This part is the set of six keys at the splicer's right hand: a round enter key with four arrows about it, and a round power key. It also keeps drips and dust off the switches. Outdoor use, -10 to 50 °C; 1,500 a year.

Sizes in mm, (right, forward) from the enter key, heights from the deck's underside. The deck is 2 thick.

- Openings: Ø8.8 at (0, 0) and (12.5, -14.5); four tapered ones from 6.65 to 13.45 out, 7.2 wide inside and 13.5 outside, with corners of R1.15 inside and R1.65 outside.
- Switch tops: 3.5 down, under both round keys and 10 out under each arrow. Their board's face is 5 down.
- Deck bosses, Ø4.6, reach the board at (-12, -11.5), (9.5, 12), (4.5, -23.5).
- A lamp lens at (13, -22.5) needs holding by its foot, 7.4 x 3.5 x 1, R1.5.
- Room: -16.5 to 19 right, -28.5 to 16 forward, less the corner from (-16.5, -17) to (3.5, -28.5) and a lug beyond 15.4 right, 0.8 to 8.2 forward.

Six loose keys would need six springs and six seals. One silicone mat does both jobs, and silicone stays supple at -10 °C.

The mat is 1 mm thick and lies against the deck's underside. Round each key it thins to a web 0.55 mm thick and 0.8 mm wide (0.55 mm where a sleeve stands beside the up arrow), which lets the key sink and lifts it again. The keys have 0.15 mm of play in their openings and stand 2.3 mm above the deck. Under each a plunger reaches down to 0.25 mm above its switch, so that a key at rest does not press it. The arrows' plungers sit 10 mm out, over their switches.

Three sleeves with 1 mm walls surround the deck's bosses and stand on the board. Between them seven posts, Ø3 and 4 mm long, run from the mat's underside to the board at (±7, ±7), (-12, 12), (16, -7) and (16, -26). Fitting the board therefore holds the mat up against the deck at sleeves and posts, without screws of its own. Sleeves alone are too few: the enter key is 15 mm from the nearest, so the sheet can sag by more than the 0.25 mm left over the switches, and a press bends the sheet rather than the web. The post at (-12, 12) bears the corner between the up and left arrows, which has no sleeve. The lens's foot is pressed into an opening 0.06 mm smaller than itself. The mat steps in at its right edge to pass the lug.

The part in FreeCAD (millimetres):

```python
"""Right keypad, in the splicer's frame: x right, y forward, z up. The enter key is at (43.5, 47), the deck's underside at z = 107."""

import FreeCAD as App
import Part
from FreeCAD import Vector
from math import cos, radians, sin, tan

WALL = 2.0
KEYPAD_Z = 109.0
CURSOR, POWER_KEY, ROUND_KEY_D = (43.5, 47.0), (56.0, 32.5), 8.5
ARROW_KEY = [(6.8, -3.5, 1), (13.3, -6.5, 1.5), (13.3, 6.5, 1.5), (6.8, 3.5, 1)]
PILOT_LAMP = (56.5, 24.5, 6, 3.5, 1.5)
KEY_TOP, KEY_BOARD_Z = 111.3, 100.4
MAT_T = 1.0
LIGHT_PIPE_FOOT = (7.4, *PILOT_LAMP[3:])
SWITCH_H, KEY_WEB = 1.5, 0.55  # tactile switches on the key boards
KEY_SCREWS, KEY_BOSS_D = [(31.5, 35.5), (53.0, 59.0), (48.0, 23.5)], 4.6
POSTS, POST_D = [(36.5, 40.0), (36.5, 54.0), (50.5, 40.0), (50.5, 54.0), (31.5, 59.0), (59.5, 40.0), (59.5, 21.0)], 3.0  # bear the mat between its sleeves
BOARD_T = 1.6
UP = Vector(0, 0, 1)


def outline(corners, z, grow=0):
    """A face through anticlockwise, convex corners (x, y, radius), with every side moved outward by grow."""
    arcs = []
    for a, b, c in zip(corners[-1:] + corners, corners, corners[1:] + corners[:1]):
        one, two = (Vector(p[1] - q[1], q[0] - p[0], 0).normalize() for p, q in ((a, b), (b, c)))
        centre = Vector(b[0], b[1], z) + (one + two) * (b[2] / (1 + one.dot(two)))
        middle = (one + two).normalize()
        arcs.append([centre - way * (b[2] + grow) for way in (one, middle, two)])
    edges = []
    for arc, following in zip(arcs, arcs[1:] + arcs[:1]):
        edges.append(Part.Arc(*arc).toShape())
        edges.append(Part.LineSegment(arc[2], following[0]).toShape())
    return Part.Face(Part.Wire(edges))


def centred(u, v, width, height, radius=0):
    u0, u1, v0, v1 = u - width / 2, u + width / 2, v - height / 2, v + height / 2
    return [(u0, v0, radius), (u1, v0, radius), (u1, v1, radius), (u0, v1, radius)]


def key_shapes(grow, z0, z1):
    """The keys of the keypad, or their holes."""
    keys = [Part.makeCylinder(ROUND_KEY_D / 2 + grow, z1 - z0, Vector(x, y, z0)) for x, y in (CURSOR, POWER_KEY)]
    arrow = outline(ARROW_KEY, z0, grow).extrude(UP * (z1 - z0))
    for turn in (0, 90, 180, 270):
        keys.append(arrow.rotated(Vector(0, 0, 0), UP, turn).translated(Vector(*CURSOR, 0)))
    return keys


key_centres = [CURSOR, POWER_KEY]
for turn in (0, 90, 180, 270):
    key_centres.append((CURSOR[0] + 10 * cos(radians(turn)), CURSOR[1] + 10 * sin(radians(turn))))

top, under = KEYPAD_Z - WALL, KEYPAD_Z - WALL - MAT_T
mat = [(27.5, 30.4), (47.2, 19), (61.5, 19), (61.5, 46.5), (58.2, 46.5), (58.2, 62.5), (27.5, 62.5)]
sheet = Part.Face(Part.makePolygon([Vector(x, y, under) for x, y in mat + mat[:1]])).extrude(UP * MAT_T)
lamp_hole = outline(centred(*PILOT_LAMP[:2], *LIGHT_PIPE_FOOT), under, -0.03).extrude(UP * MAT_T)
sheet = sheet.cut(key_shapes(0.8, under + KEY_WEB, top) + [lamp_hole])

keys = Part.makeCompound(key_shapes(0, under, KEY_TOP))
keys = keys.makeFillet(0.7, [e for e in keys.Edges if e.CenterOfMass.z > KEY_TOP - 0.01])

length = under - (KEY_BOARD_Z + BOARD_T + SWITCH_H + 0.25)
end_d = 3.4 - 2 * length * tan(radians(5))
plungers = [Part.makeCone(3.4 / 2, end_d / 2, length, Vector(x, y, under), -UP) for x, y in key_centres]

board_top = KEY_BOARD_Z + BOARD_T
bosses = [Part.makeCylinder(KEY_BOSS_D / 2 + MAT_T, under - board_top, Vector(x, y, board_top)) for x, y in KEY_SCREWS]
holes = [Part.makeCylinder(KEY_BOSS_D / 2, top - KEY_BOARD_Z, Vector(x, y, KEY_BOARD_Z)) for x, y in KEY_SCREWS]
posts = [Part.makeCylinder(POST_D / 2, under - board_top, Vector(x, y, board_top)) for x, y in POSTS]

result = sheet.multiFuse(keys.Solids + plungers + bosses + posts).removeSplitter().cut(holes).removeSplitter()
Part.show(result)
```
